- Carries the gripper at the nose of a small indoor show robot, in full view of guests. It should be a strong colour.
- Datum: the front axle's line and the robot's centre line. The plate lies on a flat deck.
- Two M2.5 screws hold it to the body, 26 mm to each side and 12 ahead.
- The gripper's base hangs beneath it on two M2.5 screws, 16.5 to each side and 13 ahead. The base's cradle, 41.7 wide with 3 mm corners, starts 22.15 ahead and rises 0.6 above the plate's underside.
- Two 7 mm bosses stand 14.8 to each side, 13 behind; they can steady it.
- From 8 behind, a circuit board lies 3.7 above the deck and must not be touched.
- Motor leads rise through a 17 x 10 opening on the axle's line. Servo, sensor and aerial wires go down about 14 ahead.
- In a drop the gripper pulls down with 5 N, 43 ahead.
- 20 a year.

Everything here is flat, and the plate is meant to be seen, so I laser-cut it from blue acrylic. The sheet brings its own colour and gloss, and no tool is needed.

- **Thickness:** 3 mm leaves 0.7 mm under the circuit board.
- **Strength:** the weakest line runs through the wire slot and the four screw holes, where about 28 mm of width is left. The drop gives 5 N x 30 mm / (28 x 3² / 6) = 3.6 MPa, far below what acrylic bears.
- **Steadying:** two tongues, 13 mm wide, reach back round the bosses with 0.2 mm of play. They hold the plate in place until its screws are in. They meet the plate's rear edge in four inner corners. A crack could start there if they were sharp, so each has a 1 mm radius.
- **Front:** a notch 42 mm wide and 10 deep takes the cradle with 0.15 mm on each side. Its inner corners have a 3 mm radius, as a sharp corner would start a crack in acrylic.
- **Wires:** one slot matches the motor leads' opening, and another of 21 x 8 mm passes the gripper's wires.

The part in build123d (millimetres):

```python
"""Front plate. y = 0 is midway between the axles, 24 mm behind the front one, and -y is ahead; z = 0 is the plate's underside."""

from build123d import *

SIDES = (1, -1)  # left, right
WHEELBASE = 48
DRIVE_Y = -WHEELBASE / 2
CELL_PITCH = 14.8
EAR_X = 26
EAR_Y = -36
EARS = [(s * EAR_X, EAR_Y) for s in SIDES]
STACK_FRONT, STACK_MIDDLE, STACK_REAR = ([(s * CELL_PITCH, y) for s in SIDES] for y in (-11, 5, 34))
BOSS_D, BOSS_PLAY = 7, 0.2  # the two front bosses steady the plate; the play is all round
SCREW_HOLE = 2.8  # clearance for M2.5
PLATE_T = 3
PLATE_W, PLATE_FRONT, PLATE_REAR, PLATE_R = 60, -56, -17, 6
NOTCH_W, NOTCH_Y, NOTCH_R = 42, -46, 3
MOTOR_SLOT = (17, 10)  # way for the motor leads
LEAD_SLOT, LEAD_SLOT_Y = (21, 8), -38.5  # way for the servo, sensor and aerial leads
TONGUE_W, TONGUE_ROOT_R = 13, 1  # the radius keeps cracks from starting where the tongues meet the rear edge
BASE_SCREWS = [(s * 16.5, -37) for s in SIDES]


def front_plate_sketch():
    with BuildSketch() as plate:
        with Locations((0, (PLATE_FRONT + PLATE_REAR) / 2)):
            Rectangle(PLATE_W, PLATE_REAR - PLATE_FRONT)
        fillet(plate.vertices().group_by(Axis.Y)[0], PLATE_R)
        with Locations(*[(x, (y + PLATE_REAR) / 2) for x, y in STACK_FRONT]):  # tongues that lie round the front bosses, under the circuit board
            SlotCenterToCenter(STACK_FRONT[0][1] - PLATE_REAR, TONGUE_W, rotation=90)
        fillet(plate.vertices().filter_by(lambda v: abs(v.Y - PLATE_REAR) < 0.01 and abs(v.X) < PLATE_W / 2 - 1), TONGUE_ROOT_R)  # the tongues' four inner corners
        with Locations(*STACK_FRONT):
            Circle(BOSS_D / 2 + BOSS_PLAY, mode=Mode.SUBTRACT)
        with Locations((0, PLATE_FRONT)):
            RectangleRounded(NOTCH_W, 2 * (NOTCH_Y - PLATE_FRONT), NOTCH_R, mode=Mode.SUBTRACT)
        with Locations((0, DRIVE_Y)):
            RectangleRounded(*MOTOR_SLOT, 3, mode=Mode.SUBTRACT)
        with Locations((0, LEAD_SLOT_Y)):
            RectangleRounded(*LEAD_SLOT, 2, mode=Mode.SUBTRACT)
        with Locations(*EARS, *BASE_SCREWS):
            Circle(SCREW_HOLE / 2, mode=Mode.SUBTRACT)
    return plate.sketch


with BuildPart() as plate:
    extrude(front_plate_sketch(), PLATE_T)

result = plate.part
```
